This part presses 19.05 mm soft tube into a bending wheel and slides along it. Datum: its pivot axis, in the tube's plane; x along the handle, y away from the wheel, z towards the user.

- Pivot journal 16.92 mm, bearing faces at z = ±13.5.
- Tube axis and wheel rim at y = −36.8, tangent at x = 0. The tube pushes back with about 1.8 kN, 40 mm along x.
- A link behind, z = −13.5 to −21.5, runs from the pivot towards the wheel. The shoe closes against its edge at x = 12.5.
- Handle: 18 mm tube along x at y = −8, its 17.9 mm seat from x = 18 to 56, with a 4 × 24 mm pin along z at x = 39. The hand pulls 210 N at x = 450.

The wheel's scale is read against the shoe, 3 mm behind the pivot. It must swing open without marking the tube. Site use; 4,000 a year.

A moment of 83 N m enters through thin walls round the handle's socket, and the groove rubs on every tube. That asks for steel, so the shoe is drop forged in C45, milled and zinc plated. It parts in the groove's plane, with 5° of draft and 1 mm of stock on the pivot faces.

The groove has a 9.6 mm radius and stands 0.3 mm off the tube's line. The sole is at y = −35 in the parting plane, and its draft brings it to y = −34.2 at the groove's lips, so the groove is 7.3 mm deep, wraps less than half the tube and leaves 2.6 mm to the rim. Behind the pivot it follows an arc about the pivot, so the heel does not dig in when the shoe opens. At the front it curves away as a lead-in.

At least 7 mm of steel lies between groove and socket. A lug on the back, milled flat at x = 12.5, meets the link's edge. The index line is cut at x = −3. The front has a shallow panel with three dimples, and the pin's hole opens in the middle one.

CAD program (CadQuery, mm):

```python
"""Shoe."""

import cadquery as cq
from math import cos, radians, sin, tan

BEND_R = 76.2
PIVOT_SPACING = 113
GROOVE_R, SHOE_CLEAR = 9.6, 0.3  # both grooves take the 3/4 inch tube, and the shoe's stands off it
HUB = 13.5  # from the grooves' plane to each pivot face
PIVOT_D = 17
BOSS_R, HEEL, NOSE, SOLE, HEEL_R, NOSE_R = 16.5, 8, 56, 35, 4, 8
SOCKET_DROP, SOCKET_R = 8, 12.5
BACK_ROUND = (6, 12.5)  # radius along the back, at the boss and at the socket
FACET_FROM, FACET_TO, FACET_SLOPE = (20, -34), (54, -15), 7
PANEL_FROM, PANEL_TO, PANEL_W, PANEL_DEPTH = 20, 53, 10, 1
DIMPLES, DIMPLE_AT, DIMPLE_PITCH, DIMPLE_R, DIMPLE_DEPTH = 3, 39, 9.5, 4, 0.8  # the handle's pin ends in the middle one
INDEX_LAG, INDEX_L, INDEX_DEPTH = 3, 9, 0.6  # the scale is read at this line, which trails the pivots to allow for play and springback
SHOE_HALF, FORGE_DRAFT, FORGE_EDGE, FORGE_STOCK = 12.5, 5, 1.5, 1
HEEL_ARC, LEAD_IN, LEAD_R, LEAD_ARC = 30, 8, 25, 40  # the groove eases off the tube at both ends
STOP_AT, STOP_L, STOP_W, STOP_H = (18, -24), 15, 12, 8  # bears on the link's edge
STOP_CORNER, STOP_ROOT, STOP_STEP = 3, 2, 0.5
LINK_W = 25
HANDLE_D = 18
SOCKET_DRILL = 17.5
MOVING_SEAT = 38
PIN_D = 4
GROOVE_DROP = PIVOT_SPACING - BEND_R - SHOE_CLEAR
SHOE_SOCKET = MOVING_SEAT + 1
SHOE_MOUTH = cq.Plane(origin=(NOSE, -SOCKET_DROP, 0), xDir=(0, 1, 0), normal=(-1, 0, 0))
SHOE_PIN = (DIMPLE_AT, -SOCKET_DROP)


def slope(angle):
    return tan(radians(angle))


def socket(depth, drill_depth):
    """A handle's socket along +z, drilled with a 118 degree point and reamed."""
    drill = SOCKET_DRILL / 2
    return (
        cq.Workplane("XZ")
        .polyline(
            [
                (0, -1),
                (HANDLE_D / 2, -1),
                (HANDLE_D / 2, depth),
                (drill, depth),
                (drill, drill_depth),
                (0, drill_depth + drill / slope(59)),
            ]
        )
        .close()
        .revolve(360, (0, 0, 0), (0, 1, 0))
    )


def shoe_blank():
    """The shoe as forged, parted in the groove's plane."""
    # the back's round grows from the boss to the socket
    high = SHOE_HALF + 0.4
    at_boss, at_socket = [
        cq.Sketch()
        .polygon([(top, 0), (top - high * slope(FORGE_DRAFT), high), (-2 * SOLE, high), (-2 * SOLE, 0), (top, 0)])
        .vertices(">XY")
        .fillet(radius)
        for top, radius in zip((BOSS_R - 0.5, SOCKET_R - SOCKET_DROP), BACK_ROUND)
    ]
    back = (
        cq.Workplane("YZ")
        .placeSketch(at_boss, at_socket.moved(cq.Location((0, 0, NOSE))))
        .loft(ruled=True)
        .union(cq.Workplane("YZ").placeSketch(at_boss).extrude(-BOSS_R))
    )

    boss = (
        cq.Workplane("XY")
        .circle(BOSS_R)
        .extrude(HUB + FORGE_STOCK, taper=FORGE_DRAFT)
        .faces(">Z")
        .edges()
        .fillet(FORGE_EDGE)
    )

    stop = (
        cq.Workplane("XY", origin=(*STOP_AT, SHOE_HALF - FORGE_EDGE))
        .placeSketch(cq.Sketch().rect(STOP_L, STOP_W).vertices().fillet(STOP_CORNER))
        .extrude(FORGE_EDGE + STOP_H, taper=FORGE_DRAFT)
        .faces(">Z")
        .edges()
        .fillet(FORGE_EDGE)
        .mirror("XY")
    )

    facet = cq.Plane(
        origin=(*FACET_FROM, SHOE_HALF),
        xDir=cq.Vector(*FACET_TO) - cq.Vector(*FACET_FROM),
        normal=(0, 0, 1),
    ).rotated((FACET_SLOPE, 0, 0))

    outline = (
        cq.Sketch()
        .polygon(
            [
                (-HEEL, -SOLE),
                (NOSE, -SOLE),
                (NOSE, 2 * BOSS_R),
                (0, BOSS_R - 1),
                (1 - BOSS_R, 0),
                (-HEEL, -SOLE),
            ]
        )
        .vertices(cq.selectors.NearestToPointSelector((-HEEL, -SOLE, 0)))
        .fillet(HEEL_R)
        .reset()
        .vertices(cq.selectors.NearestToPointSelector((NOSE, -SOLE, 0)))
        .fillet(NOSE_R)
        .reset()
    )

    panel = (
        cq.Workplane("XY", origin=((PANEL_FROM + PANEL_TO) / 2, -SOCKET_DROP, SHOE_HALF))
        .placeSketch(cq.Sketch().rect(PANEL_TO - PANEL_FROM, PANEL_W).vertices().fillet(2))
        .extrude(-PANEL_DEPTH, taper=30)
    )
    dimples = (
        cq.Workplane("XY", origin=(DIMPLE_AT, -SOCKET_DROP, SHOE_HALF - PANEL_DEPTH - DIMPLE_DEPTH + DIMPLE_R))
        .rarray(DIMPLE_PITCH, 1, DIMPLES, 1)
        .sphere(DIMPLE_R, direct=(0, 1, 0))
    )

    # the cheek and the bevel are rounded all around, but not where they meet
    shoe = (
        cq.Workplane("XY")
        .placeSketch(outline)
        .extrude(SHOE_HALF, taper=FORGE_DRAFT)
        .cut(cq.Workplane(facet).rect(4 * NOSE, 4 * NOSE).extrude(SOLE))
        .faces()
        .filter(lambda face: face.normalAt().z > 0.9)
        .edges(-cq.selectors.ParallelDirSelector(facet.xDir))
        .fillet(FORGE_EDGE)
        .intersect(back)
        .union(boss)
    )
    shoe = shoe.union(shoe.mirror("XY")).union(stop)

    # the stop's root
    x, y = STOP_AT
    root = cq.selectors.BoxSelector(
        (x - STOP_L / 2, y - STOP_W / 2, -SHOE_HALF - 1),
        (x + STOP_L / 2, y + STOP_W / 2, -SHOE_HALF + 1),
    )
    return shoe.edges(root).fillet(STOP_ROOT).cut(panel).cut(dimples)


# the pivot faces
pivot_face = cq.Workplane("XY", origin=(0, 0, HUB)).circle(BOSS_R).extrude(FORGE_STOCK)

# the stop's face
stop_face = cq.Workplane("XY", origin=(0, STOP_AT[1], -SHOE_HALF - STOP_STEP - STOP_H / 2)).box(
    LINK_W, STOP_W + STOP_ROOT, STOP_H
)

# the tube's groove
heel, lead = radians(HEEL_ARC), radians(LEAD_ARC)
start = (-GROOVE_DROP * sin(heel), -GROOVE_DROP * cos(heel), 0)
path = (
    cq.Workplane("XY")
    .moveTo(start[0], start[1])
    .threePointArc((-GROOVE_DROP * sin(heel / 2), -GROOVE_DROP * cos(heel / 2)), (0, -GROOVE_DROP))
    .lineTo(NOSE - LEAD_IN, -GROOVE_DROP)
    .tangentArcPoint((LEAD_R * sin(lead), LEAD_R * (1 - cos(lead))))
)
groove = (
    cq.Workplane(cq.Plane(origin=start, xDir=start, normal=(cos(heel), -sin(heel), 0)))
    .circle(GROOVE_R)
    .sweep(path)
)

# the pivot's hole and the pin's
holes = (
    cq.Workplane("XY")
    .circle(PIVOT_D / 2)
    .moveTo(*SHOE_PIN)
    .circle(PIN_D / 2)
    .extrude(2 * HUB, both=True)
)

# the index line
index = (
    cq.Workplane("XY", origin=(-INDEX_LAG, -SOLE, SHOE_HALF - INDEX_DEPTH))
    .slot2D(2 * INDEX_L + 0.1, 0.1, 90)
    .extrude(2 * INDEX_DEPTH, taper=-45)
)

result = (
    shoe_blank()
    .cut(pivot_face)
    .cut(pivot_face.mirror("XY"))
    .cut(stop_face)
    .cut(groove)
    .cut(holes)
    .cut(socket(SHOE_SOCKET, SHOE_SOCKET + 0.5).val().moved(SHOE_MOUTH.location))
    .cut(index)
)
```
